A light trip bar must release the heavily loaded cradle of a circuit breaker. This lever stands between them. Places are (toward line end, toward operator) in mm from its pivot, when latched.
- Turns on a 3.9 mm pin, in a 2.2 mm wide space.
- The cradle pivots at (38.5, 19.5). Its catch is a radial face, 18° below the line toward the load end, from radius 36.3 to 38.5. It pulls outward with an estimated 122 N.
- Once free, the latch swings 9° toward the load end and rests on the cradle's 38.5 radius rim.
- The trip bar turns about (-15, 12.5). Its steel edge, at radius 8.5, holds the latch at 41° above the line-end direction and must let go after 0.8 of travel.
- A return spring, 5 inside and 6 outside, pushes from the trip bar. Released, its seat is at (-6.5, 25).
- The catch must throw the latch off without help.
- 100,000 a year.

The latch is a reducing lever. The cradle's catch pulls about 4.7 mm from the pivot and the trip bar's edge holds about 19.3 mm from it. At a friction of 0.15 the edge carries 122 x (4.7 - 0.15 x 6.7) / 19.3 = 23 N. The pull passes in front of the pivot, so it throws a freed latch off by itself.

The hook takes 1.1 mm of the catch. Its inner face is hollowed to 38.5 mm radius, so that it lies on the cradle's rim after a trip.

The face that meets the trip bar's edge lies square to the bar's radius, so turning the bar doesn't lift the loaded latch. A lip at its end stops the edge and sets the 0.8 mm overlap. Beyond the face, the underside clears the edge as the latch swings away. A pip centres the return spring.

All this is one outline, blanked from 2 mm 16MnCr5. It is case hardened against wear, and the catch face is ground.

CAD program (OpenSCAD, mm):

```openscad
// Latch.

$fn = 96;

ADJUSTER_Z = 58.5;
CRADLE = [18.5, 53];
LATCH = [-20, 33.5];
TRIP = [-35, 46];
LATCH_SWING = 9;
TRIP_SWING = 6.2;
CATCH_R = 38.5;
CATCH_ANGLE = 198;
SEAR_R = 8.5;
SEAR_ANGLE = 35;
PIN_D = 4;
CRADLE_T = 2;
PADDLE_T = 3;
LATCH_SPRING_L = 7;
FILLET_R = 0.4;

function turned(p, angle) =
    [p.x * cos(angle) - p.y * sin(angle), p.x * sin(angle) + p.y * cos(angle)];

function polar(radius, angle) = radius * [cos(angle), sin(angle)];

function unit(v) = v / norm(v);

// the arc that rounds corner p between its neighbours a and b
function arc(a, p, b, r, steps = 6) =
    let (
        u = unit(a - p),
        v = unit(b - p),
        half = acos(u * v) / 2,
        inward = unit(u + v),
        centre = p + inward * r / sin(half),
        middle = atan2(-inward.y, -inward.x),
        sweep = sign(cross(u, v)) * (90 - half)
    )
    [for (i = [-steps:steps]) centre + polar(r, middle - sweep * i / steps)];

HOOK_TOP = turned(CRADLE + polar(CATCH_R, CATCH_ANGLE - 7.5) - LATCH, -LATCH_SWING);  // on the latch

pivot = CRADLE - LATCH;
bar = TRIP - LATCH;
spur = bar + polar(SEAR_R + 0.05, SEAR_ANGLE + 0.8);
corner = bar + polar(SEAR_R, SEAR_ANGLE + TRIP_SWING);
lip = corner - polar(1.1, SEAR_ANGLE + TRIP_SWING);  // the sear rests against it, which sets the overlap
seat = bar + [PADDLE_T / 2 + LATCH_SPRING_L, ADJUSTER_Z - TRIP.y];
hook = [
    pivot + polar(CATCH_R + 1.8, CATCH_ANGLE + 8),
    pivot + polar(CATCH_R + 0.8, CATCH_ANGLE),
    pivot + polar(CATCH_R - 3, CATCH_ANGLE),
    HOOK_TOP, [-1.2, 15.5], [-1.2, 19.5]
];
spring = [[2.6, -2], [2.2, 3.3], [0, 3.3], [0, 2.1], [-2.2, 1.9], [-2.2, -1.9], [0, -2.1], [0, -3.4]];
back = [lip + [0.4, 2.8], lip, corner, spur, turned(spur, -LATCH_SWING - 3.5), [-4, 15], [-4, 0]];

outline = concat(hook, [for (p = spring) turned(seat + p, -LATCH_SWING)], back);

function is_rounded(p) = p.y > HOOK_TOP.y + 1 && norm(p - corner) > 1.3;

module body() {
    n = len(outline);
    polygon([
        for (i = [0:n - 1])
            let (p = outline[i])
            each is_rounded(p)
                ? arc(outline[(i + n - 1) % n], p, outline[(i + 1) % n], FILLET_R)
                : [p]
    ]);
}

module side() {
    difference() {
        union() {
            difference() {
                body();
                // the face that lies on the tripped cradle's rim
                translate(turned(pivot, -LATCH_SWING)) circle(CATCH_R, $fn = 720);
            }
            circle(4.1);
        }
        circle(d = PIN_D);
    }
}

rotate([90, 0, 90])
    linear_extrude(CRADLE_T, center = true)
        side();
```
